Cover the front of a telescopic robot arm, so that nobody touches the belt and no grease drips on mouldings. The cover rides on the middle stage, up and down at 1.2 m/s, and every gram is lifted in each cycle.

The stage is 90 mm wide and 995 mm long. Measure from its front face and lower end. M4 threads are in both sides, 5 mm behind the front face, at 100, 365, 630 and 895 mm. On one side a stop lug begins 12.5 mm behind the front face.

An inner tube slides in front of the stage and reaches 80 mm forward. It spans from 41 mm on one side of the middle to 9 mm on the lug's side. Under the stage's lower end a catch block reaches 24 mm forward, and 17 mm past the middle toward the lug's side. A magnetic switch, 6 mm outside the stage's side, must sense a magnet in that tube through your cover. Two greasing points, 14 and 44 mm up and 28 mm from the middle toward the lug's side, must be reached from the front. Volume: 30 a year.

The switch rules out steel, which would screen the magnet, and the constant lifting asks for low weight anyway. In 1.5 mm 5052 sheet the cover weighs about 1.1 kg; steel would be nearly three times that. This alloy also bends well.

The shape is a channel, open toward the stage:

- 90 mm wide inside, so its legs lie on the stage's sides. Outside, the wall leaves 4.5 mm to the switch.
- Its front is 84 mm ahead of the stage, 4 mm clear of the sliding tube.
- The legs run 11 mm past the stage's front face. That covers the screw line and stops 1.5 mm short of the lug.
- It covers the full 995 mm.

A plain channel would leave the lower end open beside the tube, 36 mm wide up to the leg and 84 mm deep up to the stage: grease could drop out there onto mouldings, and a hand could reach in to the belt. So the front has a flap at the lower edge, bent back under the belt. The flap begins 11 mm from the middle on the lug's side, is 31 mm wide and 83 mm deep, and has its edge beside the tube turned up 10 mm. That leaves 2 mm to the tube, 3 mm to the leg and 1 mm to the stage. The flap lies 1 mm above the catch block, so that it slides in over it, and adds only 12 g. Behind the tube, the catch block closes the end.

Four 4.5 mm holes in each leg take the screws, and two 9 mm holes in front let a grease gun in. The blank is laser-cut with all its holes, then bent four times: the flap's edge, the two legs, and last the flap, with a narrow punch that reaches down between the legs. Because the legs are deeper than the channel is wide, the second leg needs a gooseneck punch. Paint finishes it.

CAD program (build123d, mm):

```python
"""Arm cover.

z = 0 is the stage's lower end and x = 0 its middle, with the lug on the +x side.
The stage's front face is at y = -20 and looks toward -y.
"""

from build123d import *

CLEAR = {3: 3.4, 4: 4.5, 5: 5.5, 6: 6.6, 8: 9.0, 10: 11.0, 12: 13.5, 16: 17.5}  # ISO 273, medium
SHEET, SHEET_R = 1.5, 2  # covers: thickness and inside radius


def grid(us, vs):
    return [(u, v) for u in us for v in vs]


def pair(gap, middle=0):
    return (middle - gap / 2, middle + gap / 2)


STAGE_W = 90
STAGE_L = 995
COVER_FRONT, COVER_BACK, COVER_SCREWS, GREASE_HOLES = -104, -9, grid((-15,), (100, 365, 630, 895)), grid((28,), (14, 44))
FLAP_X, FLAP_Y, FLAP_Z = (11, 42), (-100, -21), (1, 11)  # closes the lower end beside the sliding tube; y and z are those of its turned-up edge
CUT = Mode.SUBTRACT


def way(side):
    return Vector(*[float(side[0] + "1") * (axis == side[1]) for axis in "xyz"])


def point(side, level, spot):
    k = "xyz".index(side[-1])
    return Vector(*spot[:k], level, *spot[k:])


def sites(side, level, spots, origin=Vector(), x=None):
    """A location at each spot, its z looking out of the face."""
    x = x or ("+y" if side[1] == "x" else "+x")
    return [Location(Plane(origin + point(side, level, spot), way(x), way(side))) for spot in spots]


def outline(*corners):
    """A sketch through corners (u, v) or (u, v, radius)."""
    with BuildSketch(mode=Mode.PRIVATE) as shape:
        Polygon(*[corner[:2] for corner in corners], align=None)
        for u, v, radius in (corner for corner in corners if len(corner) == 3):
            fillet(shape.vertices().sort_by_distance((u, v, 0))[0], radius)
    return shape.sketch


def panel(us, vs, radius=0):
    """A rectangular sketch between two values of u and two of v."""
    with BuildSketch(mode=Mode.PRIVATE) as shape:
        with Locations((sum(us) / 2, sum(vs) / 2)):
            Rectangle(abs(us[1] - us[0]), abs(vs[1] - vs[0]))
        if radius:
            fillet(shape.vertices(), radius)
    return shape.sketch


def prism(axis, span, sketch, mode=Mode.ADD):
    """Extrudes a sketch between two levels of an axis."""
    plane = {"x": Plane.YZ, "y": Plane.XZ, "z": Plane.XY}[axis]
    extrude(Pos(point(axis, min(span), (0, 0))) * (plane * sketch), max(span) - min(span), dir=way("+" + axis), mode=mode)


def block(xs, ys, zs, radius=0, mode=Mode.ADD):
    prism("z", zs, panel(xs, ys, radius), mode)


def turned(*corners, mode=Mode.ADD):
    """Revolves corners (radius, z) about z."""
    return revolve(Plane.XZ * outline(*corners), Axis.Z, mode=mode)


def sink(side, level, spots, *steps):
    """Holes whose wall runs through steps (diameter, depth)."""
    with BuildPart(mode=Mode.PRIVATE) as tool:
        turned((0, 0), *[(d / 2, -depth) for d, depth in steps], *[(0, -steps[-1][1])] * bool(steps[-1][0]))
    with Locations(*sites(side, level, spots)):
        add(tool.part, mode=CUT)


def drill(side, level, spots, d, depth):
    sink(side, level, spots, (d, 0), (d, depth))


def flange(corner, run, turn, width, leg, t=SHEET, r=SHEET_R):
    """A square bend and its leg. corner: the middle of the inside corner, which the sheet reaches along run and leaves along turn."""
    section = outline((-r - 1, 0), (0, 0, r), (0, leg), (t, leg), (t, -t, r + t), (-r - 1, -t))
    extrude(Plane(corner, way(run), way(run).cross(way(turn))) * section, width / 2, both=True)


with BuildPart() as piece:
    block(pair(STAGE_W - 2 * SHEET_R), (COVER_FRONT - SHEET, COVER_FRONT), (0, STAGE_L))
    for side, x in zip(("-x", "+x"), pair(STAGE_W)):
        flange((x, COVER_FRONT, STAGE_L / 2), side, "+y", STAGE_L, COVER_BACK - COVER_FRONT)
        drill(side, x + way(side).X * SHEET, COVER_SCREWS, CLEAR[4], SHEET)
    drill("-y", COVER_FRONT - SHEET, GREASE_HOLES, 9, SHEET)
    (edge, far), (start, back), (under, top) = FLAP_X, FLAP_Y, FLAP_Z
    near, floor = edge + SHEET + SHEET_R, under + SHEET  # the flap's flat part begins at near
    block((near - 1, far + 1), (COVER_FRONT - SHEET, COVER_FRONT), (0, floor + SHEET_R + 1), mode=CUT)  # bend relief
    flange(((near + far) / 2, COVER_FRONT, floor), "-z", "+y", far - near, back - COVER_FRONT)
    flange((edge + SHEET, (start + back) / 2, floor), "-x", "+z", back - start, top - floor)

result = piece.part
```
